- Carries drive pulses from a printer's 52 sprung pins to a print chip round a corner.
- In mm: x from the nozzle face, y from the contact wall, z from mid-width.
- Pins press along y at x 15.9 to 37.9, in 11 columns at 2.2 pitch, in rows at z ±7.4 and ±5.45. Rows at z ±3.5 use only the last four columns.
- The seat in the plastic frame is 17.8 wide, with its floor at y 0.2. It starts at x 39.7, turns a 0.8 radius onto the nozzle face, crosses its 20 depth, and turns again to x 3 on the far wall.
- The chip's nozzle plate, 13.4 × 2.8, shows through at y 10; the chip behind it measures 16 × 5.2, runs at 60 °C and is bonded by its gold bumps to 52 lands on the circuit.
- A wiper sweeps the nozzle face, where ink collects.
- Yearly need: 500,000.

One flexible circuit can turn the corner without a second set of 52 joints. It is 0.15 mm polyimide film (the product's parts list has PPSU as a stand-in) with etched copper and gold contacts, made flat and folded when it is stuck on. The program draws the film alone: the copper tracks, and the 52 lands for the chip's bumps, must be drawn before it is made. They can't be drawn from the brief, which gives neither the bumps' places on the chip nor which pin feeds which bump. The lead engineer is asked for both.

On the seat's floor its face lies at y 0.05. It is 17.4 mm wide, 0.2 mm clear of the seat on each side.

The contacts lie bare in windows of 1.6 × 1.5 mm through a 0.05 mm cover layer. That leaves 0.6 mm between columns and 0.45 mm between rows. The window edges are bevelled at 45°, so a pin slides over them.

The opening for the nozzles is 13.6 × 3 mm, 0.1 mm clear of the plate all round. The film doesn't stop there: it wraps the far corner to x 2.7, so the wiper meets a fold and not a loose end. Four 1.2 mm holes let a fixture align it.

CAD program (FreeCAD, mm):

```python
"""Contact circuit. The flex, contacts up. It is made flat, and is folded round the snout once it is stuck on.

x is as in the brief. y here is the brief's z; z here runs up from the seat's floor, so it is 0.2 less the brief's y.
"""

import math

import FreeCAD as App
import Part
from FreeCAD import Vector

SNOUT_D = 20
FLEX_X1, FLEX_W, FLEX_T, FLEX_SEAT, FOLD_R = 39.4, 17.4, 0.15, 0.2, 0.8
FLAP_X = 2.7  # its end wraps the snout's far corner, so that the printer's wiper can't lift it
COVERLAY = 0.05  # the contacts lie bare in its windows, whose edges its adhesive bevels at 45 degrees
CONTACT_X, CONTACT_PITCH, CONTACT_SIZE, CONTACT_R = 15.9, 2.2, (1.6, 1.5), 0.2
CONTACT_ROWS, CONTACT_COLUMNS, SHORT_ROW = (7.4, 5.45, 3.5), 11, 4
CONTACTS = [(CONTACT_X + n * CONTACT_PITCH, side * y) for side in (1, -1) for y, first in zip(CONTACT_ROWS, (0, 0, CONTACT_COLUMNS - SHORT_ROW)) for n in range(first, CONTACT_COLUMNS)]
FLEX_HOLES, FLEX_HOLE_D = [(10, 3.9), (10, -3.9), (33.4, 0), (37.7, 0)], 1.2
HEAD_Y = SNOUT_D / 2
HEAD_WINDOW = (13.6, 3)
HEAD_WINDOW_R = 0.5

start = FLEX_SEAT + FOLD_R  # the folds' centres, in x
outside = FLEX_SEAT - FLEX_T
far = 2 * FLEX_SEAT - SNOUT_D  # the flap's inner face, in z


def point(x, z):
    """A point of the band's profile, on its -y side"""
    return Vector(x, -FLEX_W / 2, z)


def line(x1, z1, x2, z2):
    return Part.LineSegment(point(x1, z1), point(x2, z2)).toShape()


def fold(z, r, up):
    """A quarter turn about (start, z), from the top (up = 1) or the flap (up = -1) to the band's upright part"""
    d = r * math.sqrt(0.5)
    return Part.Arc(point(start, z + up * r), point(start - d, z + up * d), point(start - r, z)).toShape()


def edges_along(shape, axis):
    return [e for e in shape.Edges if abs(e.tangentAt(e.FirstParameter).dot(axis)) > 0.99]


# The band round the snout
profile = Part.Wire([
    line(FLEX_X1, FLEX_T, start, FLEX_T),
    fold(-FOLD_R, FOLD_R + FLEX_T, 1),
    line(outside, -FOLD_R, outside, far + FOLD_R),
    fold(far + FOLD_R, FOLD_R + FLEX_T, -1),
    line(start, far - FLEX_T, FLAP_X, far - FLEX_T),
    line(FLAP_X, far - FLEX_T, FLAP_X, far),
    line(FLAP_X, far, start, far),
    fold(far + FOLD_R, FOLD_R, -1),
    line(FLEX_SEAT, far + FOLD_R, FLEX_SEAT, -FOLD_R),
    fold(-FOLD_R, FOLD_R, 1),
    line(start, 0, FLEX_X1, 0),
    line(FLEX_X1, 0, FLEX_X1, FLEX_T),
])
flex = Part.Face(profile).extrude(Vector(0, FLEX_W, 0))

# The head's window
head_window = Part.makeBox(
    FLEX_SEAT, HEAD_WINDOW[1], HEAD_WINDOW[0],
    Vector(0, -HEAD_WINDOW[1] / 2, FLEX_SEAT - HEAD_Y - HEAD_WINDOW[0] / 2),
)
head_window = head_window.makeFillet(HEAD_WINDOW_R, edges_along(head_window, Vector(1, 0, 0)))
flex = flex.cut(head_window)

holes = [Part.makeCylinder(FLEX_HOLE_D / 2, FLEX_T, Vector(x, y, 0)) for x, y in FLEX_HOLES]
flex = flex.cut(holes)

# The coverlay's windows
floor = FLEX_T - COVERLAY
contact = Part.makeBox(
    CONTACT_SIZE[0], CONTACT_SIZE[1], 2 * COVERLAY,
    Vector(-CONTACT_SIZE[0] / 2, -CONTACT_SIZE[1] / 2, floor),
)
contact = contact.makeFillet(CONTACT_R, edges_along(contact, Vector(0, 0, 1)))
contact = contact.makeChamfer(COVERLAY, [e for e in contact.Edges if e.CenterOfMass.z < floor + COVERLAY / 2])
windows = [contact.translated(Vector(x, y, 0)) for x, y in CONTACTS]
result = flex.cut(windows)
Part.show(result)
```
